The lift of our dispenser is driven by an upright stepper motor, 42.3 mm square and 34 mm high, whose shaft is the lead screw; we need the mount that holds it over the machine's base, 300 a year, inside a dry housing. Measured from the screw's axis and the base's top, the motor's upper face lies at 35 mm and has a pilot 22 mm across and 2 high, with M3 threads 4.5 mm deep on a 31 mm square, while the base has M3 threads 14 mm to each side and 33 mm to front and rear. The screw can press the motor down with 45 N, its wires leave to the right, a moving leg passes 29 mm to the left with screw heads that stand 3 mm out of it towards the motor, and pumps stand 38.5 mm in front.

The motor's threads are in its upper face, so it has to hang from something that stands on the base. A strip bent into a hat does that in one piece: a top at 35 mm, two legs and two feet. The motor then hangs 1 mm clear of the base.

The legs stand in front and behind, 47 mm apart inside, which leaves 2.35 mm beside the motor. The sides stay open for the wires, and at 42 mm wide the bridge is 8 mm clear of the moving leg and 5 mm clear of its screw heads. The feet end 37.5 mm from the axis, just short of the pumps, and their screws are reached from above.

The 22.4 mm hole centres the pilot. Beside it 19.6 mm of 2 mm sheet remains. Half of 45 N, 9 mm from a leg, gives 22.5 × 9 / (19.6 × 2² / 6) = 16 MPa.

5052-H32 takes the four bends at an inside radius of one thickness. All holes are laser-cut in the flat. Inside the housing it needs no coating.

The part in CadQuery (millimetres):

```python
"""Motor bridge."""

import cadquery as cq

BRIDGE_T, BRIDGE_W, BRIDGE_SPAN, BRIDGE_H, BRIDGE_FOOT, BRIDGE_BORE = 2, 42, 47, 35, 12, 22.4
LIFT_MOTOR_HOLES = [(x, y) for x in (-15.5, 15.5) for y in (-15.5, 15.5)]
BRIDGE_SCREWS = [(x, y) for x in (-14, 14) for y in (-33, 33)]
CLEAR = {2: 2.4, 2.5: 2.9, 3: 3.4, 4: 4.5}

t, half = BRIDGE_T, BRIDGE_SPAN / 2
leg, toe = half + t, half + t + BRIDGE_FOOT  # outer faces of the legs, ends of the feet

bridge = (
    cq.Workplane("YZ")
    .polyline([
        (-toe, 0), (-half, 0), (-half, BRIDGE_H), (half, BRIDGE_H), (half, 0), (toe, 0),
        (toe, t), (leg, t), (leg, BRIDGE_H + t), (-leg, BRIDGE_H + t), (-leg, t), (-toe, t),
    ])
    .close()
    .extrude(BRIDGE_W / 2, both=True)
)

# inside of the bends
bridge = (
    bridge.edges("|X")
    .edges(cq.selectors.BoxSelector((-BRIDGE_W, -leg - 1, t / 2), (BRIDGE_W, leg + 1, BRIDGE_H + t / 2)))
    .fillet(t)
)
# outside of the bends
bridge = bridge.edges("|X").edges("(<Z or >Z) exc (<Y or >Y)").fillet(2 * t)

result = (
    bridge.faces(">Z").workplane(origin=(0, 0, 0))
    .hole(BRIDGE_BORE)  # NEMA 17 face
    .pushPoints(LIFT_MOTOR_HOLES + BRIDGE_SCREWS)
    .hole(CLEAR[3])
)
```
